Part: the toe of a soccer robot's right foot, which meets the ball. Sizes in mm. Heights count from the floor, y from the ankle's axis (rearward positive), and x outward from the roll axis.

- It sits on a 2 mm aluminium sole whose top is 3 high and which reaches from y = −60 to 58 and out to x = 50.
- The sole's inner edge is folded up beside the toe, its inside face at x = −18, from y = −60 to −25. It is 19 high in front and 30 behind; the toe should continue this slope. The fold has an inside radius of 2.
- The ankle's front tab stands at y = −23, and a hex key must reach its screw 35 above the floor from the front.
- The sole's outer edge is unsupported beyond x = 26.5 and should be stiffened.
- Kick: 30 N rearward, 9.5 above the floor.
- Five a year.

The kick asks for a solid-looking toe, the robot for a light foot, so the block is hollow and open below. Powder-printed PA12 makes the cells without a tool, and the powder leaves before the sole closes them.

The toe is 35 mm long and rises from 19 to 30 mm, level with the sole's fold and 0.3 mm from it. That leaves the ankle's screw in reach above it. Three cells are divided by 2 mm ribs. The front wall is 3 mm: 30 N in the middle of a 19 mm cell bends it with 144 / (14 × 3² / 6) = 7 MPa. The inner wall is 4 mm, as a 2 mm chamfer at its foot clears the fold.

A rail, 7 mm wide and up to 11 mm high behind its blend into the toe, runs back to the heel and stiffens the sole's outer edge.

The block is bonded on. Its rims and rail give about 1,100 mm², so the kick shears the joint with 0.03 MPa.

The model, in build123d:

```python
"""Foot block right."""

from build123d import *

THICK = 2
FOOT_IN, FOOT_OUT, TOE_Y, FOOT_HEEL = -20, 50, -60, 58
PAD_T = 1
SOLE_TOP = PAD_T + THICK
TOE_FRONT_H, TOE_BACK_H, TOE_BACK_Y = 19, 30, -25
RAIL_W, RAIL_H, FOOT_WALL, FOOT_CELLS, TOE_BLEND = 7, 14, 2, 3, 2.5


def at_x(x):
    """The plane across the robot at x; a sketch on it reads (y, z)."""
    return Plane.YZ.offset(x)


def outline(*corners):
    """A polygon; a corner's third number is its radius."""
    with BuildSketch() as shape:
        Polygon(*[corner[:2] for corner in corners], align=None)
        for x, y, radius in (corner for corner in corners if len(corner) == 3):
            fillet(shape.vertices().sort_by_distance((x, y, 0))[0], radius)
    return shape.sketch


def make_foot_block_left():
    """The sloping toe, hollow from below, and a rail along the foot's outer edge."""
    inner, wall = FOOT_IN + THICK + 0.3, FOOT_WALL
    cell = (FOOT_OUT - inner - 2 * wall) / FOOT_CELLS
    with BuildPart() as block:
        with BuildSketch(at_x(inner)):
            add(outline((TOE_Y, SOLE_TOP), (TOE_BACK_Y, SOLE_TOP), (TOE_BACK_Y, TOE_BACK_H, 3), (TOE_Y, TOE_FRONT_H, 4)))
        extrude(amount=FOOT_OUT - inner)
        fillet([edge for edge in block.faces().sort_by(Axis.X)[-1].edges() if edge.center().Z > SOLE_TOP + wall], TOE_BLEND)
        chamfer(block.edges().filter_by(Axis.Y).group_by(Axis.Z)[0].sort_by(Axis.X)[0], THICK)  # clears the sole's bend
        with BuildSketch(at_x(FOOT_OUT)):
            root = TOE_BACK_Y - TOE_BLEND
            add(outline((root, SOLE_TOP), (FOOT_HEEL, SOLE_TOP), (FOOT_HEEL, RAIL_H - 4, 3), (TOE_BACK_Y + 12, RAIL_H, 10), (root, TOE_BACK_H - 4)))
        extrude(amount=-RAIL_W)
        for k in range(FOOT_CELLS):
            with BuildSketch(at_x(inner + 2 * wall + k * cell)):
                add(outline((TOE_Y + 1.5 * wall, SOLE_TOP), (TOE_BACK_Y - wall, SOLE_TOP), (TOE_BACK_Y - wall, TOE_BACK_H - 1.5 * wall, 2), (TOE_Y + 1.5 * wall, TOE_FRONT_H - wall, 2)))
            extrude(amount=cell - wall, mode=Mode.SUBTRACT)
    return block.part


piece = make_foot_block_left()

with BuildPart() as other:
    add(mirror(piece, about=Plane.YZ, mode=Mode.PRIVATE))

result = other.part
```
